- Pushes 0.8 mm cored solder towards a soldering tip, and draws it back about 8 mm after each joint.
- Datum: the feeder bracket's face, with the motor's shaft standing out of it.
- Shaft: 5 mm, with a flat 2 mm from its axis, ending 14 mm above the face. The stepper motor makes 200 steps a turn.
- The wire runs 13.5 mm above the face. A ball bearing, 13 mm across and 5 mm wide, centred on the wire, presses it against the roller.
- The wire guides will be placed to suit the roller's diameter.
- One turn should feed 25 to 50 mm, and one step no more than 0.5 mm.
- It must come off the shaft for cleaning; flux sticks to it.
- 300 a year.

A 12 mm roller feeds π × 12 = 37.7 mm a turn, the middle of the range, and 0.19 mm a step.

It starts 1 mm above the bracket, so it does not rub, and is 16 mm long. That takes it 1 mm past the outer edge of the bearing, so the wire is pressed on the full diameter and not on the 0.4 mm end chamfer.

An M3 set screw bears on the shaft's flat. Its hole is 4.5 mm from the inner end and ends 4 mm before the bearing's track, so the wire never crosses it. The 3.5 mm wall gives the screw its thread, and a 4 mm screw ends flush with the surface.

Stainless 303 resists flux and outlasts the soft solder. The roller is turned from bar with a 5 mm bore, cross-drilled and tapped.

The model, in CadQuery:

```python
"""Drive roller. z = 0 is its inner end, 1 mm above the bracket's face."""

import cadquery as cq

ROLLER_D = 12
ROLLER_L = 16
ROLLER_SET = 4.5

roller = (
    cq.Workplane("XY")
    .circle(ROLLER_D / 2)
    .extrude(ROLLER_L)
    .edges(">Z")
    .chamfer(0.4)
    .faces(">Z")
    .workplane()
    .hole(5)
)

set_hole = cq.Workplane("XZ", origin=(0, 0, ROLLER_SET)).circle(3 / 2).extrude(ROLLER_D)
roller = roller.cut(set_hole)

result = roller
```
